- Spindle of a drone's outrunner motor: it joins the rotating bell to two bearings and centres the propeller.
- Datum: the bell's top face, on which the propeller sits. Heights run down from it.
- Propeller: 10 mm bore, standing above the face and screwed to the bell.
- Bell: 10 mm reamed bore from 1.5 to 7 mm down. Above that a recess 13.2 across.
- Bearings 10 x 22 x 6, at 12 to 18 and 33.5 to 39.5 mm down. The shaft must slide through them at assembly.
- A spring above the upper bearing pushes the rotor up with 40 N.
- Thrust pulls up with 98 N, as much as 40 mm off the axis in forward flight. Torque goes from bell to propeller directly.
- 3,400 rpm, in rain. 480 a year.

Thrust and spring both pull the rotor upward, so the shaft needs a stop at each end: one above the bell and one below the lower bearing.

Above, a 13 mm head, 1.4 mm thick, lies in the bell's recess just under the propeller's seat. Below, a groove 8 mm across takes an E-clip that bears on the lower inner ring. Where the clip touches, the groove's shoulder sees 138 N / 20 mm² = 7 MPa.

The off-centre thrust bends the shaft most at the upper bearing: 98 N x 40 mm / 98 mm³ = 40 MPa, which 10 mm of 303 stainless carries easily. That steel turns well and stands rain. It need not be hard, because the bearings bring their own races. But their inner rings are loose on it, and the off-centre thrust loads each with 98 N x 40 mm / 21.5 mm = 182 N from a side that stands still while the shaft turns. Loose rings would creep and wear the journal, so retaining compound must fill the play, and cure while the spring holds the rotor up.

After turning, two diameters are ground: the journal to 9.99 mm, which slides through the bearings, and the bell's seat to 10.03 mm, which presses in. The upper end is 9.98 mm, tapered at the tip, and guides the propeller on.

Neither tool nor wheel can cut a sharp corner under the head. A corner radius of 0.2 mm would hold the bell that far off the head, which would then stand 0.1 mm above the propeller's seat. So the bell's seat ends in a relief under the head, 0.5 mm wide and 9.6 mm across, turned before grinding. The relief's own corner may have a radius of up to 0.2 mm, which ends at 10 mm across, where the bell's bore begins. The seat still fills 5 of the bore's 5.5 mm, and even the whole bending moment would load the relief with only 98 N x 40 mm / 87 mm³ = 45 MPa.

The model, in OpenSCAD:

```openscad
// Motor shaft. z runs up, and the bell's top face, the brief's datum, is at z = 40.

$fn = 96;

BELL_UNDER = 33;
BELL_TOP = 40;
JOURNAL = 9.99;  // ground; the journal slides through its bearings
BELL_SEAT = 10.03;  // ground; the bell's bore is reamed
SEAT_RELIEF = 9.6;  // under the head, turned before grinding; corner radius 0.2 at most, to clear the bell's bore
// (diameter, z) along the outside
SHAFT_OUT = [
    [9.2, -2.5], [JOURNAL, -2.1], [JOURNAL, 32], [BELL_SEAT, BELL_UNDER],
    [BELL_SEAT, 38], [SEAT_RELIEF, 38], [SEAT_RELIEF, 38.5], [13, 38.5],
    [13, BELL_TOP - 0.1], [9.98, BELL_TOP - 0.1], [9.98, 49.4], [8.8, 50]
];
SHAFT_GROOVE = [8, -0.5, 0.55];  // for DIN 6799 8: diameter, start, end

// A turned body from its (diameter, z) profile, solid to the axis.
module spin(outside) {
    rotate_extrude()
        polygon(concat(
            [for (p = outside) [p[0] / 2, p[1]]],
            [[0, outside[len(outside) - 1][1]], [0, outside[0][1]]]
        ));
}

module sleeve(d, bore, start, end) {
    rotate_extrude()
        translate([bore / 2, start])
            square([(d - bore) / 2, end - start]);
}

module groove(size) {
    sleeve(size[0] + 12, size[0], size[1], size[2]);
}

difference() {
    spin(SHAFT_OUT);
    groove(SHAFT_GROOVE);
}
```
